Between a robot's steel hull and the plate that carries its track wheels, this part keeps a distance of 60.5 mm, from the wall's outer face to the plate's inner face. The wall has a 12.2 mm hole and is 2 mm thick, or 5 mm where it is doubled; the plate is 5 mm thick with a 9 mm hole for an M8 screw put in from outside. When the loaded robot is turned against an obstacle, the foremost one is pulled lengthwise with about 3.1 kN; all are splashed with mud, no water may enter the hull, and 720 are needed a year.

This is a post in tension with a thread at one end, so I turn it from S355 bar, which also welds well to the hull.

The body is 14 mm across and 60.5 mm long. A 12 mm spigot, 5 mm long, drops into the wall's hole and sets the post in place for welding; the weld all round also keeps water out. The outer end has an M8 thread 16 mm deep, of which a 16 mm screw through the plate uses 11.

A 9 mm hole, 38 mm deep from the foot, takes out 19 g. The weakest section is then the spigot's ring of 49 mm², which bears 3,100 / 49 = 63 MPa. The hole ends about 5 mm short of the drilled thread, so the post stays closed against water. A 0.3 mm chamfer at the outer end keeps the clamped face broad.

The part in OpenSCAD (millimetres):

```openscad
// Spacer.

$fn = 96;
eps = 0.01;

PITCH = 1.25;  // ISO 261 coarse thread, M8
POST_EDGE = 0.3;
SHEET = 2;
HULL_W = 400;
WALL_X = HULL_W / 2;
DOUBLER_T = 3;
TRACK_W = 87;
TRACK_GAP = 16;
TRACK_X = WALL_X + TRACK_GAP + TRACK_W / 2;
ARM_GAP = 2;
PLATE_X = TRACK_X + ARM_GAP / 2;
POST_L = PLATE_X - WALL_X;
SPACER_D = 14;
SPACER_THREAD = 8;
POST_THREAD = 16;
// a spigot through wall and doubler, drilled out to save weight: [diameter, length]
POST_FOOT = [12, SHEET + DOUBLER_T];
POST_HOLLOW = [9, 38];

// A blind hole down from z = 0, with the drill's point.
module drilled(d, depth) {
    rotate_extrude()
        polygon([[0, eps], [0, -depth - 0.18 * d], [d / 2, -depth], [d / 2, eps]]);
}

// A blind tapped hole down from z = 0, with its drilled run-out and the drill's point.
module tapped(d, depth) {
    drilled(d - PITCH, depth + 3 * PITCH);
    translate([0, 0, -depth])
        cylinder(d = d, h = depth + eps);
}

// Stands on the hull's wall at z = 0, with its spigot below.
module post(d, length) {
    foot_r = POST_FOOT[0] / 2;
    foot_l = POST_FOOT[1];
    difference() {
        rotate_extrude()
            polygon([
                [0, -foot_l],
                [foot_r - POST_EDGE, -foot_l],
                [foot_r, -foot_l + POST_EDGE],
                [foot_r, 0],
                [d / 2, 0],
                [d / 2, length - POST_EDGE],
                [d / 2 - POST_EDGE, length],
                [0, length]
            ]);
        translate([0, 0, -foot_l])
            rotate([180, 0, 0])
                drilled(POST_HOLLOW[0], POST_HOLLOW[1]);
    }
}

difference() {
    post(SPACER_D, POST_L);
    translate([0, 0, POST_L])
        tapped(SPACER_THREAD, POST_THREAD);
}
```
